A robot's lower forearm is covered by two half shells, and one of them also hides a belt drive. Datum: the forearm's axis, Z 0 at its upper end, X toward the shell.

- The halves meet at X 0. The cover above ends at Z 0.5, with a radius of 37 mm.
- The wrist frame inside has a face at X 22.5 with M3 threads at Y ±19, Z −14.
- The belt runs round a servo axis at Z −59.9 and a wrist axis at Z −112. With its pulleys it fills radii of 17.5 and 23.6 mm, out to X 39.6.
- The belt's run on the lower pulley should be visible without removing anything.
- Below Z −72 the hand swings sideways between the shells, filling X ±24. It also nods 40° each way about an axis at Z −132. The edge of its own belt, 23.3 mm beside its middle, then reaches X 26.5 at 29.1 mm from the wrist axis.
- The room ends at X 50.
- Four in each robot, 1,200 a year; one tool for all is wanted.

One tool for all means that the half without a belt gets the same shape, so the shell is symmetrical about its middle and fits both sides of both arms. At 1,200 a year that pays for a mould. I use PC-ABS with a 2 mm wall, drafted from the parting at X 0. The upper end runs 37 mm along the pull, and cut square it would have no draft. So it leans by 1°, from Z −0.5 at the parting to −1.2 at X 37, and the gap to the cover above grows from 1 mm to 1.7.

The upper part is half a round sleeve that continues the cover above. A long guard grows out of it over the belt, with outer radii of 24 mm at the servo and 29 at the wrist. Inside, that leaves at least 3 mm round the moving parts. Its face is at X 43.5, so 1.9 mm remains in front of the pulleys.

Below Z −72 the sleeve is cut away up to X 28.5, and only the guard goes on past the swinging hand. A cut up to X 26.5 would clear the hand itself, but not its belt at full nod: the belt's edge comes to 29.1 mm from the wrist axis there, where the drafted guard would have a radius of 29.4, so they would overlap by 0.3 mm. The cut at X 28.5 leaves 1 mm between them. Two screws sit in deep wells and clamp 2 mm floors onto the frame. A 5 mm hole near the guard's lower end shows the belt.

CAD program (build123d, mm):

```python
"""Wrist shell. Half of the lower forearm, with the long guard over the wrist's side."""

import math
from bisect import bisect
from functools import cache
from itertools import accumulate
from build123d import *

WRIST = 112
CLEAR = {2: 2.4, 2.5: 2.9, 3: 3.4, 4: 4.5, 5: 5.5, 6: 6.6, 8: 9}
ANKLE_MOTORS = {"upper": (30, -114, -1), "lower": (30, -202, 1)}
CHEEK_OUT = 22.5
BELT_CENTRES = 52.1
X, Y, Z = Vector(1, 0, 0), Vector(0, 1, 0), Vector(0, 0, 1)
WALL = 2
DRAFT = 1.5
BOSS_DRAFT = 1
END_DRAFT = 1  # of the upper end, which runs along the mould's pull
WAYS = {"x": X, "y": Y, "z": Z}
CENTRE = ((0, 0),)


def spot(axis, level, u, v):
    """The point (u, v) of a sketch across that axis: (y, z), (x, z) or (x, y)."""
    return Vector({"x": (level, u, v), "y": (u, level, v), "z": (u, v, level)}[axis])


def across(axis, level):
    return {"x": Plane.YZ.offset(level), "y": Plane.XZ.offset(-level), "z": Plane.XY.offset(level)}[axis]


def polar(radius, angle, at=(0, 0)):
    return at[0] + radius * math.cos(math.radians(angle)), at[1] + radius * math.sin(math.radians(angle))


def grid(us, vs):
    return [(u, v) for u in us for v in vs]


def both(*values):
    return [way * value for value in values for way in (1, -1)]


def outline(*corners):
    """A polygon through corners (u, v), rounded where a corner has a radius (u, v, r)."""
    points, runs = [Vector(*c[:2]) for c in corners], []
    for k, (corner, point) in enumerate(zip(corners, points)):
        a, b = (points[k - 1] - point).normalized(), (points[(k + 1) % len(points)] - point).normalized()
        r, half = corner[2] if len(corner) > 2 else 0, math.radians(a.get_angle(b)) / 2
        runs.append((point + a * (r / math.tan(half)), point + (a + b).normalized() * (r / math.sin(half) - r), point + b * (r / math.tan(half))) if r else (point,))
    return closed(runs)


def closed(runs):
    """The face within points and three-point arcs, joined by straight lines."""
    edges = []
    for run, following in zip(runs, runs[1:] + runs[:1]):
        if len(run) == 3:
            edges.append(Edge.make_three_point_arc(*run))
        if (run[-1] - following[0]).length > 1e-6:
            edges.append(Edge.make_line(run[-1], following[0]))
    return Face(Wire(edges))


def wrap(*circles):
    """The outline of a band laid anticlockwise round circles (u, v, r); a negative radius is a hollow, 0 a corner."""
    ways = [math.degrees(math.atan2(b[1] - a[1], b[0] - a[0]) - math.acos((a[2] - b[2]) / math.dist(a[:2], b[:2]))) for a, b in zip(circles, circles[1:] + circles[:1])]
    runs = []
    for k, (u, v, r) in enumerate(circles):
        sweep = (ways[k] - ways[k - 1]) % (360 if r > 0 else -360)
        runs.append(tuple(Vector(*polar(r, ways[k - 1] + sweep * f, (u, v))) for f in ((0, 0.5, 1) if r else (0,))))
    return closed(runs)


def prism(sketch, axis, start, end):
    return Solid.extrude(across(axis, start) * sketch, WAYS[axis] * (end - start))


def spun(*points, at=(0, 0, 0), way=Z):
    """The solid of revolution of a profile of (diameter, height)."""
    profile = Plane.XZ * outline(*[(p[0] / 2, *p[1:]) for p in points])
    return Plane(at, z_dir=way) * Solid.revolve(profile, 360, Axis.Z)


def bores(profile, axis, start, end, spots):
    """Cuts a profile of (diameter, depth) at each spot, from start toward end."""
    way = WAYS[axis] * math.copysign(1, end - start)
    add([spun((0, 0), *profile, (0, profile[-1][1]), at=spot(axis, start, *s), way=way) for s in spots], mode=Mode.SUBTRACT)


def drilled(d, axis, start, end, spots=CENTRE):
    bores([(d, 0), (d, abs(end - start))], axis, start, end, spots)


def section(x, y0, y1, z0, z1, n, mid, slope, side):
    """The outline across X at x: y0 to y1 wide at height mid, z0 to z1 high. n: 2 an ellipse, 3 full, 6 nearly square; (above, below) if they differ. Both halves lean in from mid by slope, the draft."""
    y, half, edges = (y0 + y1) / 2, (y1 - y0) / 2, []
    for high, power in zip((z1 - mid, z0 - mid), n if isinstance(n, tuple) else (n, n)):
        if abs(high) < 1e-6:
            edges.append(Edge.make_line((x, y1, mid), (x, y0, mid)))
            continue
        lean = min(slope * abs(high), 0.6 * half)
        turns = [k * math.pi / 400 for k in range(401)]
        rise = [abs(math.sin(t)) ** (2 / power) if 0 < k < 400 else 0 for k, t in enumerate(turns)]
        fine = [(x, y + (half - lean * r) * math.copysign(abs(math.cos(t)) ** (2 / power), math.cos(t)), mid + high * r) for t, r in zip(turns, rise)]
        run = [0, *accumulate(map(math.dist, fine, fine[1:]))]
        spots = [(bisect(run, s := run[-1] * k / 12) - 1, s) for k in range(1, 12)]
        points = [Vector(fine[0]), *(Vector(fine[i]) + (Vector(fine[i + 1]) - fine[i]) * ((s - run[i]) / (run[i + 1] - run[i])) for i, s in spots), Vector(fine[-1])]
        ways = [Vector(0, -lean, way * high).normalized() * (run[-1] / 12) for way in (1, -1)]
        edges.append(Edge.make_spline(points, ways, parameters=list(range(13)), scale=False))
    return Wire([edges[side < 0], Edge.make_line((x, y0, mid), (x, y1, mid))] if side else edges)


def rounded(s, depth, how):
    """Rows that close the end s over depth: a "dome", a barrel about "y" or "z" (which narrows at its tip, for draft), or "flat" with an edge of that radius."""
    x, y0, y1, z0, z1, n, mid = s
    y, out = (y0 + y1) / 2, []
    for f in (0.08, 0.12, 0.2, 0.3, 0.4, 0.5, 0.6, 0.7, 0.8, 0.87, 0.93, 0.97, 0.99, 1):
        fy, fz = {"dome": (f, f), "y": (1, f), "z": (f, 1 - (1 - f) ** 4 * 1.3), "flat": (1, 1)}[how]
        edge = abs(depth) * (1 - f) * (how == "flat")
        out.append((x + depth * (1 - math.sqrt(1 - f * f)), y + (y0 - y) * fy + edge, y + (y1 - y) * fy - edge, mid + (z0 - mid) * fz + edge, mid + (z1 - mid) * fz - edge, n, mid))
    return out


def even(rows):
    """Rows at even steps, on curves that pass through the given ones and never overshoot them: a loft through uneven sections bulges."""
    flat = [(*r[:5], *(r[5] if isinstance(r[5], tuple) else (r[5], r[5])), r[6]) for r in rows]
    steps = [math.hypot(b[0] - a[0], max(abs(v - u) for u, v in zip(a[1:5], b[1:5]))) for a, b in zip(flat, flat[1:])]
    rates = [[(v - u) / h for u, v in zip(a, b)] for a, b, h in zip(flat, flat[1:], steps)]
    slopes = [rates[0], *([2 * p * q / (p + q) if p * q > 0 else 0 for p, q in zip(a, b)] for a, b in zip(rates, rates[1:])), rates[-1]]
    out, count = [], min(max(round(sum(steps) / 15), 20), 40)
    for i in range(count):
        s, k = i * sum(steps) / (count - 1), 0
        while k < len(steps) - 1 and s > steps[k]:
            s, k = s - steps[k], k + 1
        t, h = s / steps[k], steps[k]
        r = [(1 + 2 * t) * (1 - t) ** 2 * a + t * (1 - t) ** 2 * h * p + t * t * (3 - 2 * t) * b + t * t * (t - 1) * h * q for a, b, p, q in zip(flat[k], flat[k + 1], slopes[k], slopes[k + 1])]
        out.append((*r[:5], (r[5], r[6]), r[7]))
    return out


def laid(rows, wall, start, end, past):
    rows = [(*r[:5], r[5] if len(r) > 5 else 2.5, r[6] if len(r) > 6 else (r[3] + r[4]) / 2) for r in rows]
    if wall:
        slope = lambda k, i: (rows[min(k + 1, len(rows) - 1)][i] - rows[max(k - 1, 0)][i]) / (rows[min(k + 1, len(rows) - 1)][0] - rows[max(k - 1, 0)][0])
        rows = [(r[0], *(r[i] + wall * math.hypot(1, slope(k, i)) * (1 if i % 2 else -1) for i in range(1, 5)), *r[5:]) for k, r in enumerate(rows)]
    for way, how in ((1, start), (-1, end)):
        first, rest = (rows[0], rows[1:]) if way > 0 else (rows[-1], rows[-2::-1])
        first = (first[0] + way * (wall if how else -past * bool(wall)), *first[1:])
        rows = ((rounded(first, way * max(how[0] - wall, 1), how[1]) if how else [first]) + rest)[::way]
    return even(rows)


def body(rows, wall=0.0, start=None, end=None, side=0, past=1.0, draft=1.5, at=Plane.XY):
    """A smooth solid along X through rows (x, y0, y1, z0, z1, n, mid); n and mid may be left off; mid = z0 (a flat bottom) is for solid bodies with square or dome ends only.
    start, end: (depth, "dome", "y", "z" or "flat") closes that end inside the first or last x, round or with an edge radius, and the next row lies further in than depth; None cuts it square and leaves it open.
    With wall: the room inside, which runs past an open end. side: 1 or -1 gives only what lies above or below mid; a room then reaches 1 past it, so that a half shell is the one less the other. at: where X, Y and Z lie."""
    rows = [(*r[:6], r[6] - side * bool(wall)) for r in laid(rows, wall, start, end, past)]
    near = [(rows[max(k - 1, 0)], rows[min(k + 1, len(rows) - 1)]) for k in range(len(rows))]
    steep = [min(math.hypot(1, max(abs(b[1] - a[1]), abs(b[2] - a[2])) / (b[0] - a[0])), 4) for a, b in near]
    return Solid.make_loft([at * section(*r, math.tan(math.radians(draft)) * s, side) for r, s in zip(rows, steep)])


SHIN_PARTING = ANKLE_MOTORS["upper"][0]
WRIST_SCREWS = grid(both(19), [-14])
SKINS = {
    "trunk": ("x", None, None, [(z, back, front, -half, half, n) for z, back, front, half, n in (
        (96, -108, 110, 112, 3.6), (130, -116, 116, 120, 3.6), (200, -126, 119, 135, 3.6), (300, -135, 124, 152, 3.3), (380, -140, 130, 163, 3), (420, -141, 133, 174, 2.7),
        (455, -141, 134, 192, 2.4), (500, -139, 130, 205, 2.2), (540, -133, 118, 204, 2.2), (565, -122, 104, 195, 2.3), (585, -107, 88, 175, 2.4), (602, -89, 69, 148, 2.5),
        (615, -70, 49, 122, 2.5), (624, -54, 31, 96, 2.4), (630, -42, 18, 70, 2.3))]),
    "shoulder": ("x", None, (48, "z"), [(-99.5, -41, 41, -41, 41, 2), (-78, -44, 44, -42, 43, 2.1), (-48, -54, 54, -45, 47, 2.9), (-18, -57, 57, -48, 48, 4), (48, -57, 57, -48, 48, 4.5)]),
    "upper arm": ("y", (43, "z"), None, [(-327, -23, 63, -36.5, 36.5, 6), (-262, -32, 58, -36.5, 36.5, 6), (-236, -42, 47, -37, 37, 5), (-216, -44, 44, -41, 41, 3), (-190, -45, 45, -45, 45, 2.3),
                                         (-150, -43.5, 43.5, -43.5, 43.5, 2.1), (-100.5, -41.5, 41.5, -41.5, 41.5, 2)]),
    "forearm": ("y", None, (48, "z"), [(-124.5, -57, 17, -37, 37, 2.3), (-88, -59, 21, -42.5, 42.5, 2.5), (-50, -59, 32, -52, 52, 3.1), (-18, -54, 42, -54.5, 54.5, 3.8), (48, -48, 46, -54.5, 54.5, 4.5)]),
    "wrist": ("x", None, None, [(-90, -32, 32, -34, 34, 3), (-61, -35, 35, -36.5, 36.5, 3), (-30, -36.5, 36.5, -37, 37, 2.5), (-0.5, -37, 37, -37, 37, 2.3)]),
    "shin": ("x", None, None, [(z, -20, front, -half, half, n, SHIN_PARTING) for z, front, half, n in ((-278, 47, 31, 4.5), (-250, 64, 32, 4), (-205, 83, 35, 3.5), (-118, 85, 35, 3.5), (-75, 73, 33, 3.5), (-42, 53, 30, 3.5))]),
    "head": ("x", None, None, [(z, back, front, -half, half, (n, 2.3), mid) for z, back, front, half, n, mid in (
        (-42, 20, 82, 16, 2.6, 60), (-35, -10, 92, 31, 3, 60), (-20, -45, 101, 47, 3.4, 60), (5, -70, 112, 61, 3.6, 60), (45, -85, 125, 77, 3.6, 60), (90, -90, 134, 87, 3.6, 60), (128, -90, 137, 88, 3.4, 57),
        (155, -82, 128, 84, 3, 48), (178, -58, 109, 72, 2.7, 38), (194, -34, 89, 58, 2.5, 33), (206, -10, 66, 39, 2.3, 29), (211, 7, 49, 22, 2.3, 28), (212.5, 19, 37, 9, 2.3, 28))]),
}
GUARD_IN = 28.5  # clears the edge of the hand's belt at full nod
GUARD_OUT = 43.5
WELL = 8.6
WELL_BORE = 6.2


@cache
def skin(name, wall=0, side=0):
    """The outer body of a link; with wall the room inside it, with side one half."""
    split, start, end, rows = SKINS[name]
    rows = [(z, *((-y1, -y0, x0, x1) if split == "x" else (x0, x1, y0, y1)), n, *(mid or [0])) for z, x0, x1, y0, y1, n, *mid in rows]
    if name == "head" and wall:
        rows = [*rows[1:-3], (rows[-3][0] - wall, *rows[-3][1:])]
    return body(rows, wall, start, end, side, draft=DRAFT * (name != "head"), at=Plane((0, 0, 0), Z, WAYS[split]))


def posts(d, axis, start, end, spots, draft=0):
    """Round posts, which grow toward their end by the draft."""
    length = abs(end - start)
    profile = [(0, 0), (d, 0), (d + 2 * length * math.tan(math.radians(draft)), length), (0, length)]
    return [spun(*profile, at=spot(axis, start, *s), way=WAYS[axis] * (end - start)) for s in spots]


def hollow(room, *bosses):
    """Takes the room out, but for the bosses that stand in it."""
    add(room.cut(*bosses) if bosses else room, mode=Mode.SUBTRACT)


def well_bosses(axis, level, out, spots, length=90):
    return posts(WELL, axis, level, level + out * length, spots, BOSS_DRAFT)


def wells(axis, level, out, spots, depth=90):
    """Recesses for screws that clamp a floor of one wall onto that level."""
    mouth = WELL_BORE + 2 * (depth - WALL) * math.tan(math.radians(BOSS_DRAFT))
    bores([(CLEAR[3], 0), (CLEAR[3], WALL), (WELL_BORE, WALL), (mouth, depth)], axis, level, level + out, spots)


def pillow(sketch, axis, start, end, radius):
    """A pan's body: the sketch lies at its far end, whose edges are rounded, and its sides spread by the draft toward start."""
    top, way = across(axis, end) * sketch, WAYS[axis] * (start - end)
    solid = Solid.extrude(top, way)
    solid = solid.draft([face for face in solid.faces() if abs(face.normal_at().dot(way)) < 1e-6], Plane(top.center(), z_dir=-way), DRAFT)
    return solid.fillet(radius, solid.faces().sort_by(Axis((0, 0, 0), way))[0].edges())


def arch(half, v0, v1, r=0):
    """An opening in two half shells, widest where they part."""
    spread = half * math.tan(math.radians(2 * DRAFT))
    return outline((-half, v0, r), (0, v0 - spread), (half, v0, r), (half, v1, r), (0, v1 + spread), (-half, v1, r))


def wrist_guard(wall, start):
    return pillow(wrap((0, BELT_CENTRES - WRIST, 24 - wall), (0, -WRIST, 29 - wall)), "x", start, GUARD_OUT - wall, 7 - wall)


def wrist_notches():
    """For the swinging hand, and for the lean of the upper end."""
    above = outline((-1, -0.5), (50, -0.5 - 51 * math.tan(math.radians(END_DRAFT))), (50, 5), (-1, 5))
    return [prism(arch(GUARD_IN, -200, -72, 14), "y", -120, 120), prism(above, "y", -120, 120)]


with BuildPart() as shell:
    add([skin("wrist", 0, 1), wrist_guard(0, GUARD_IN - 3)])
    hollow(skin("wrist", WALL, 1), *well_bosses("x", CHEEK_OUT, 1, WRIST_SCREWS))
    add([wrist_guard(WALL, GUARD_IN - 10), *wrist_notches()], mode=Mode.SUBTRACT)
    wells("x", CHEEK_OUT, 1, WRIST_SCREWS)
    drilled(5, "x", GUARD_OUT, GUARD_OUT - 2 * WALL, [(0, -WRIST - 21)])  # shows the belt on its pulley

result = shell.part
```
